- Closes the back of an open slot in a robot's nose, in which a scanning lidar stands, and keeps spray out of the electrics behind.
- Datum: the lidar's axis and the slot's floor; x rearward, mm.
- Lidar: 78 across, 51 high, and its upper part spins. It needs a clear view of at least 240 degrees, centred on the front.
- Slot floor at 0 and ceiling at 57: both 1.5 mm steel, to which the part is fixed for good. Their rear edges can follow its shape.
- Shell: 1.5 mm steel, inner faces of the side walls at y ±178.5. The side openings end at x 184.
- Frame uprights stand behind, from x 185 and y ±100.
- Load: a hand's push. The whole is painted after joining.
- 300 a year.

The view sets the shape. A straight wall close behind the lidar would cut it to about 210 degrees, so the liner has a narrow nose and two flanks that fall back to the ends of the side openings.

The nose is 60 wide, and its face lies 44 behind the axis, which leaves 5 mm to the spinning head. The flanks run from there to x 184, y ±178.5. Seen from the axis, only those far ends limit the view: atan(178.5/184) is 44 degrees either side of straight back, so about 270 degrees stay open.

One strip of 1.5 mm DC01 steel does it, laser-cut and bent twice by 43 degrees. It matches the floor and ceiling in gauge, which makes the welds easy. At 57 high it fills the slot from floor to ceiling. Welded along both, it has only those 57 to span, which makes it stiff enough for a hand; the bends alone wouldn't, as each flank is flat for 204. The ends touch the shell only along an edge, so they are welded to it over their full height. All these seams run without a gap, or spray would get through.

CAD program (build123d, mm):

```python
"""Slot liner. z = 0 is the slot's floor, and the lidar's axis is at x = -203; SLOT_LOW and SLOT_HIGH are heights above the ground."""

from build123d import *

UP = (0, 0, 1)
THIN = 1.5
HALF = 180
INSIDE = HALF - THIN
SLOT_LOW, SLOT_HIGH, SLOT_END = 286, 338, -19
CEILING_Z = SLOT_HIGH + 5  # the ceiling is 5 above the top edge of the slot's openings, which leaves 6 over the spinning lidar
LINER_X = -159
LINER_Y = 30


def strip(points, t, radii=None):
    """Section of a bent strip: the points run along one face, the metal lies to their left. radii: inside radii that differ from t."""
    face = [Vector(p) for p in points]
    ways = [(b - a).normalized() for a, b in zip(face, face[1:])]
    lefts = [Vector(-w.Y, w.X) for w in ways]
    back = [p + (m + n) * (t / (1 + m.dot(n))) for p, m, n in zip(face, lefts[:1] + lefts, lefts + lefts[-1:])]
    with BuildSketch() as section:
        Polygon(*face, *back[::-1], align=None)
        for k in range(1, len(face) - 1):
            radius = (radii or {}).get(k, t)
            inner, outer = (back[k], face[k]) if ways[k - 1].cross(ways[k]).Z > 0 else (face[k], back[k])
            fillet(section.vertices().sort_by_distance(outer)[0], radius + t)
            fillet(section.vertices().sort_by_distance(inner)[0], radius)
    return section.sketch


with BuildPart() as liner:
    extrude(strip([(SLOT_END, INSIDE), (LINER_X, LINER_Y), (LINER_X, -LINER_Y), (SLOT_END, -INSIDE)], THIN), CEILING_Z - SLOT_LOW, dir=UP)

result = liner.part
```
